The handle of a fire poker, for one hand. Measure from the end that faces the fire.

- An 8 mm steel rod enters there and ends 95 mm inside. Its end is tapped M5, 16 mm deep.
- An ISO 10642 M5 x 70 screw with an 11.2 mm countersunk head holds the rod from the far end. Epoxy stops it turning.
- The hand pushes, and pulls with 100 N. A sideways 20 N acts on the poker's tip, 510 mm in front of the handle.
- It must stay cool to the touch and keep the hand from sliding towards the fire.
- Outdoor use; 20,000 a year.

Wood conducts little heat and turns easily, so the grip is varnished beech with the grain along its axis. It is 152 mm long and swells from 26 mm at the neck to 32 mm at the butt. A 31 mm bead in front of the neck stops the hand.

The 8.2 mm bore is 95 mm deep, and its floor takes the push. The pull goes through the screw's head into a 90 degree countersink in the butt. With this length, 13 mm of thread engages and 3 mm of tapped depth is left, so the screw can draw the rod home.

Sideways, 20 N acts 557.5 mm from the bore's middle and presses on the bore with about 6 x 11,150 / (8 x 95²) = 0.93 MPa, which is little for beech. Three shallow grooves ring the grip. At the deepest, 8 mm of wood still surrounds the bore.

The model, in CadQuery:

```python
"""Poker grip. Its nose lies on z = 0."""

import cadquery as cq

GRIP_L, GRIP_D, NOSE_D, GUARD_D, NECK_D, NOSE_R, BUTT_CHAMFER = 152, 32, 27, 31, 26, 4, 1
GUARD_FROM, GUARD_AT, NECK_AT, BUTT_AT = 17, 22, 32, 136
RINGS, RING_D = [(35, 24.5), (48, 25), (131, 30)], 3  # place along the grip, and root diameter
SINK_D = 11.2
BORE_D, BORE, SCREW_HOLE = 8.2, 95, 5.5


def turned(points):
    """A solid turned about Z from a profile through the points."""
    return cq.Workplane("XZ").polyline(points).close().revolve(360, (0, 0, 0), (0, 1, 0))


grip = turned([(0, 0), (NOSE_D / 2, 0), (NOSE_D / 2, GUARD_FROM), (GUARD_D / 2, GUARD_AT), (NECK_D / 2, NECK_AT),
               (GRIP_D / 2, BUTT_AT), (GRIP_D / 2, GRIP_L - BUTT_CHAMFER), (GRIP_D / 2 - BUTT_CHAMFER, GRIP_L), (0, GRIP_L)])
grip = grip.faces("<Z").edges().fillet(NOSE_R)

bore = turned([(0, 0), (BORE_D / 2, 0), (BORE_D / 2, BORE), (0, BORE + 0.3 * BORE_D)])  # ends in the drill's point

rings = (
    cq.Workplane("XZ")
    .pushPoints([(root / 2 + RING_D / 2, z) for z, root in RINGS])
    .circle(RING_D / 2)
    .revolve(360, (0, 0, 0), (0, 1, 0))
)

result = (
    grip.cut(bore)
    .cut(rings)
    .faces(">Z")
    .workplane(origin=(0, 0, GRIP_L))
    .cskHole(SCREW_HOLE, SINK_D, 90)
)
```
